- Covers one lift-out filter basket in the top of a pool cleaner; the owner opens it after every run.
- Datum: X and Y from the machine's middle, Z from the pool floor.
- Hinge: knuckles 14 mm wide at X ±150 grip pins of 3 x 24 mm, axis at Y 23, Z 219.5. It must open past 90 degrees.
- Latch: a hook 26 mm wide and 4 mm high points outward at Z 198.2. Its tip is at Y 166, and it retracts toward the hinge.
- Lifter: a sprung plunger, 16 mm across, pushes up at Y 147.5, Z 201.5.
- Basket rim: X ±162, Y 52 to 138, round a mouth of 296 x 63 mm; top at Z 213.5 at Y 52, falling outward by 6 degrees. The lid closes on it.
- Opening: X ±176.2, Y up to 168.2. The shell round it curves along Y at a radius of 620 mm, from Z 226 in the middle. A round outlet, 72 mm across, lies at the machine's middle.
- No air may stay trapped under water. Sun and chlorine.
- 40,000 a year.

It lies in the sun, so it is ASA, moulded with a 2.5 mm wall. The plan is 350 x 148 mm, which leaves 1.2 mm to the opening, and its hinge edge is cut to a 38 mm radius round the outlet.

Two ears of 4.5 mm straddle each knuckle with 0.5 mm at each side. Their 3.25 mm holes turn freely on pins that the knuckles grip. A web behind each ear carries its load into the lid.

For the latch, a tab 36 mm wide hangs at the far edge with a window of 28 x 5 mm. The hook enters it by 1.8 mm. A round foot meets the lifter.

A rib frame underneath, 310 x 80 mm, is cut to the rim's slope, so it closes on the basket all round. That frame would also hold air, so two ways 8 mm wide run along the ceiling from inside it to notches in the hinge edge. The lifter's foot is a cup, 11.8 mm across and 10.8 mm deep, and with a closed wall it would trap about 1.2 cm³ of air. So a slot 3 mm wide runs through its wall on the hinge side, where the ceiling is highest, from its end up to the ceiling. The air leaves by it and passes round the frame to the same notches. Slides form pin holes, air ways and window.

The model, in build123d:

```python
"""Lid."""

import math
from functools import cache
from build123d import *

CUT, KEEP = Mode.SUBTRACT, Mode.INTERSECT
DRAFT, FINE_DRAFT = 1, 0.6
THIN_WALL = 2.5
RIB = 1.8
FAR = 260  # beyond every face of the body
RIM_Z = 226
CROWN_R = 620
LID_PLAN = (175, 167, 5, 10, 28)
LID_EDGE_Y = 19
LID_Z = 232.5
LID_CROWN = 1
LID_SKIRT_Z = 222.5
LID_ROUND = 3
OUTLET_NOTCH_R, LID_NOTCH_X, LID_NOTCH_W, LID_NOTCH_DEEP, LID_STEP_W = 38, 108, 11, 11, 22
HINGE_X, HINGE_Y, HINGE_Z, HINGE_R, KNUCKLE_W, EAR_W, HINGE_PLAY = 150, 23, 219.5, 3.5, 14, 4.5, 0.4
LID_FRAME_Y, LID_VENT_W, LID_VENT_Z = (55, 133), 8, 224
PIN_D = 3
HINGE_PIN_L = 24
CATCH_W = 36
CATCH_Z = 198
CATCH_H = 5
CATCH_BAR = 2.5
HOOK_W = 26
DECK_Z = 178
LIFTER_Y = 147.5
LIFTER_D = 16
LIFTER_TOP = 201.5
LIFTER_SLOT_W = 3
TUB_TOP = 211.5
BASKET_RIM_Y = (52, 138)
BASKET_X = 150
BASKET_WALL = 2
BASKET_SLOPE = 6


def tan(degrees):
    return math.tan(math.radians(degrees))


def Peg(d, z0, z1, draft=DRAFT, mode=Mode.ADD):
    """A round boss, pin or cored hole: d across at z0, narrower by its draft at z1."""
    h, foot = abs(z1 - z0), Plane((0, 0, z0), x_dir=(1, 0, 0), z_dir=(0, 0, z1 - z0))
    add(Solid.make_cone(d / 2, d / 2 - h * tan(draft), h, foot) if draft else Solid.make_cylinder(d / 2, h, foot), mode=mode)


def Pad(w, h, z0, z1, r=0, draft=DRAFT, mode=Mode.ADD):
    """A block, rib or pocket: w by h with corners r at z0, narrower by its draft at z1."""
    add(prism(rounded(w, h, r), z0, z1, draft), mode=mode)


def rounded(w, h, r):
    with BuildSketch(mode=Mode.PRIVATE) as sketch:
        RectangleRounded(w, h, r) if r else Rectangle(w, h)
    return sketch.sketch


def prism(outline, z0, z1, angle=DRAFT):
    """An outline drawn out from z0 to z1, where it is narrower by its draft."""
    foot = Plane((0, 0, z0), z_dir=(0, 0, z1 - z0))
    with BuildPart(mode=Mode.PRIVATE) as solid:
        extrude(Pos(0, 0, z0) * outline, amount=abs(z1 - z0), dir=foot.z_dir)
        if angle:
            draft(solid.faces() - solid.faces().filter_by(Plane.XY), foot, angle)
    return solid.part


def figure(points, plane=Plane.XY):
    """A sketch with straight sides."""
    with BuildSketch(plane) as sketch:
        Polygon(*points, align=None)
    return sketch.sketch


def plan(a, b, side_bow, end_bow, r, inset=0):
    """A rounded rectangle with bowed sides, 2a by 2b."""
    a, b = a - inset, b - inset
    x, y = a - side_bow, b - end_bow
    with BuildSketch() as sketch:
        with BuildLine():
            ThreePointArc((x, -y), (a, 0), (x, y))
            ThreePointArc((x, y), (0, b), (-x, y))
            ThreePointArc((-x, y), (-a, 0), (-x, -y))
            ThreePointArc((-x, -y), (0, -b), (x, -y))
        make_face()
        fillet(sketch.vertices(), r - inset)
    return sketch.sketch


def under_crown(z):
    """All that lies under the curve of the top, which is z high in the middle."""
    with BuildPart() as room:
        with BuildSketch(Plane.YZ):
            with Locations((0, RIM_Z - CROWN_R)):
                Circle(CROWN_R + z - RIM_Z)
            Rectangle(2 * FAR, 2 * FAR, mode=KEEP)
        extrude(amount=FAR, both=True)
    return room.part


def rim_z(y):
    """The height of the sloping plane on which a basket's rim lies."""
    return TUB_TOP - (abs(y) - BASKET_RIM_Y[0]) * tan(BASKET_SLOPE)


def under_rims(lift=0):
    """All that lies under the two baskets' rims."""
    y = BASKET_RIM_Y[0]
    with BuildPart() as room:
        extrude(figure([(-FAR, 0), (FAR, 0), (FAR, rim_z(FAR) + lift), (y, TUB_TOP + lift), (-y, TUB_TOP + lift), (-FAR, rim_z(FAR) + lift)], Plane.YZ), amount=FAR, both=True)
    return room.part


def lid_outline(inset=0):
    with BuildSketch() as sketch:
        add(plan(*LID_PLAN, inset))
        with Locations((0, LID_EDGE_Y + inset)):
            Rectangle(2 * FAR, FAR, align=(Align.CENTER, Align.MIN), mode=KEEP)
        Circle(OUTLET_NOTCH_R + inset, mode=CUT)
        fillet([v for v in sketch.vertices() if v.Y < LID_EDGE_Y + inset + 0.1 and abs(v.X) > HINGE_X], 5 - inset)
        fillet([v for v in sketch.vertices() if v.Y < LID_EDGE_Y + inset + 0.1 and abs(v.X) < LID_NOTCH_X], 8 + inset)
    return sketch.sketch


@cache
def lid_body(inset=0):
    """The lid follows the curve of the shell, and is crowned across."""
    axis_z, top = RIM_Z - CROWN_R, LID_Z - inset
    edge = top - LID_CROWN * (FAR / LID_PLAN[0]) ** 2
    with BuildPart() as body:
        extrude(Pos(0, 0, CATCH_Z) * lid_outline(inset), amount=50, taper=DRAFT)
        with BuildSketch(Plane.XZ):
            with BuildLine():
                ThreePointArc((-FAR, edge), (0, top), (FAR, edge))
                Polyline((FAR, edge), (FAR, top - 80), (-FAR, top - 80), (-FAR, edge))
            make_face()
        revolve(axis=Axis((0, 0, axis_z), (-1, 0, 0)), revolution_arc=20, mode=KEEP)
        if not inset:
            fillet(max((f for f in body.faces() if f.normal_at().Z > 0.5), key=lambda f: f.area).edges(), LID_ROUND)
    return body.part


def lid_notches(grow=0):
    """Two notches in the hinge edge, each with a step beside it."""
    with BuildPart() as notches:
        for side in (-1, 1):
            with Locations((side * LID_NOTCH_X, LID_EDGE_Y)):
                Pad(LID_NOTCH_W + 2 * grow, 2 * (LID_NOTCH_DEEP + grow), LID_Z + 2, HINGE_Z - 2, 1 + grow)
            with Locations((side * (LID_NOTCH_X - LID_STEP_W / 2 - 2), LID_EDGE_Y)):
                Pad(LID_STEP_W + 2 * grow, 2 * (5 + grow), LID_Z + 2, LID_Z - 5 - grow, 1 + grow)
    return notches.part


def knuckle_notches():
    with BuildPart() as notches:
        with Locations((-HINGE_X, LID_EDGE_Y), (HINGE_X, LID_EDGE_Y)):
            Pad(KNUCKLE_W + 2 * HINGE_PLAY, 12, HINGE_Z, HINGE_Z + HINGE_R + 2, draft=3)
    return notches.part


def lid_pin_hole():
    """The hole through the two ears on the right."""
    with BuildPart() as hole:
        with Locations(Location(Plane.YZ) * Pos(HINGE_Y, HINGE_Z)):
            Peg(PIN_D + 0.25, FAR, HINGE_X - HINGE_PIN_L / 2 - 1, 0)
            Peg(PIN_D + 1.1, HINGE_X + HINGE_PIN_L / 2, HINGE_X + HINGE_PIN_L / 2 - 0.5, 45)
            Peg(PIN_D + 1.1, FAR, HINGE_X + HINGE_PIN_L / 2, 0)
    return hole.part


def lid_vents():
    """Two air ways along the lid's ceiling, from inside its frame out through the notches of the hinge edge."""
    with BuildPart() as vents:
        with Locations((-LID_NOTCH_X, 0), (LID_NOTCH_X, 0)):
            Pad(LID_VENT_W, 2 * (LID_FRAME_Y[0] + 2), LID_VENT_Z, LID_Z, draft=0)
        add(lid_body(THIN_WALL), mode=KEEP)
        with Locations((-LID_NOTCH_X, 0), (LID_NOTCH_X, 0)):
            Pad(LID_VENT_W, 2 * (LID_EDGE_Y + LID_NOTCH_DEEP - 3), LID_VENT_Z, LID_Z - THIN_WALL, draft=0)
    return vents.part


def lid_catch_window():
    with BuildPart() as window:
        with Locations(Location(Plane.XZ) * Pos(0, CATCH_Z + CATCH_H / 2)):
            Pad(HOOK_W + 2, CATCH_H, -FAR, THIN_WALL + 2 - LID_PLAN[1], draft=0)
    return window.part


def hinge_lug(root_z, x0, x1):
    """A lug with a round end about the hinge line, standing on or hanging from root_z."""
    way, flare = math.copysign(1, root_z - HINGE_Z), abs(root_z - HINGE_Z) * tan(2)
    with BuildPart() as lug:
        with BuildSketch(Plane.YZ.offset(x0)):
            with Locations((HINGE_Y, HINGE_Z)):
                Circle(HINGE_R - 0.1)
                Polygon((0.1 - HINGE_R, 0), (HINGE_R - 0.1, 0), (HINGE_R + flare, root_z - HINGE_Z), (-HINGE_R - flare * (way < 0) + 0.6 * (way > 0), root_z - HINGE_Z), align=None)
        extrude(amount=x1 - x0)
        with Locations(((x0 + x1) / 2, HINGE_Y)):
            Pad(x1 - x0, 20, root_z, HINGE_Z - way * 5, draft=FINE_DRAFT, mode=KEEP)
    return lug.part


near, far = LID_FRAME_Y
ears = [x + side * (KNUCKLE_W / 2 + HINGE_PLAY + EAR_W / 2 + 0.1) for x in (-HINGE_X, HINGE_X) for side in (-1, 1)]
with BuildPart() as ribs:  # a frame that closes on the basket's rim, a web behind each ear, and a foot for the lifter
    with Locations((0, (near + far) / 2)):
        Pad(2 * BASKET_X + 10, far - near + 2.2, LID_Z, DECK_Z + 20, 6, FINE_DRAFT)
        Pad(2 * BASKET_X + 7, far - near - 0.8, DECK_Z + 20, LID_Z, 4.5, FINE_DRAFT, CUT)
    add(under_rims(BASKET_WALL), mode=CUT)
    with Locations(*[(x, HINGE_Y + 14.3) for x in ears]):
        Pad(RIB + 0.3, 24, LID_Z, HINGE_Z, draft=FINE_DRAFT)
    with Locations((0, LIFTER_Y)):
        Peg(LIFTER_D - 0.4, LID_Z, LIFTER_TOP, FINE_DRAFT)
        Peg(LIFTER_D - 4.2, LIFTER_TOP, LID_Z, FINE_DRAFT, CUT)
    with Locations((0, LIFTER_Y - LIFTER_D / 2)):  # a slot up to the ceiling lets the air out of the foot
        Pad(LIFTER_SLOT_W, LIFTER_D / 2, LIFTER_TOP, LID_Z, draft=FINE_DRAFT, mode=CUT)
    add(lid_body(1), mode=KEEP)
with BuildPart() as lid:
    add(lid_body())
    add(lid_body(THIN_WALL).cut(lid_notches(THIN_WALL)), mode=CUT)
    add(lid_notches(), mode=CUT)
    add(under_crown(LID_SKIRT_Z), mode=CUT)
    add(ribs.part)
    with Locations((0, LID_PLAN[1] - 1.6)):  # the tab that the hook catches
        Pad(CATCH_W, 2.4, CATCH_Z + CATCH_H + 2, CATCH_Z - CATCH_BAR, draft=FINE_DRAFT)
    add([lid_catch_window(), lid_vents()], mode=CUT)
    add(knuckle_notches(), mode=CUT)
    for x in ears:
        add(hinge_lug(LID_Z - 3, x - EAR_W / 2, x + EAR_W / 2))
    add([lid_pin_hole(), mirror(lid_pin_hole(), Plane.YZ, mode=Mode.PRIVATE)], mode=CUT)

result = lid.part
```
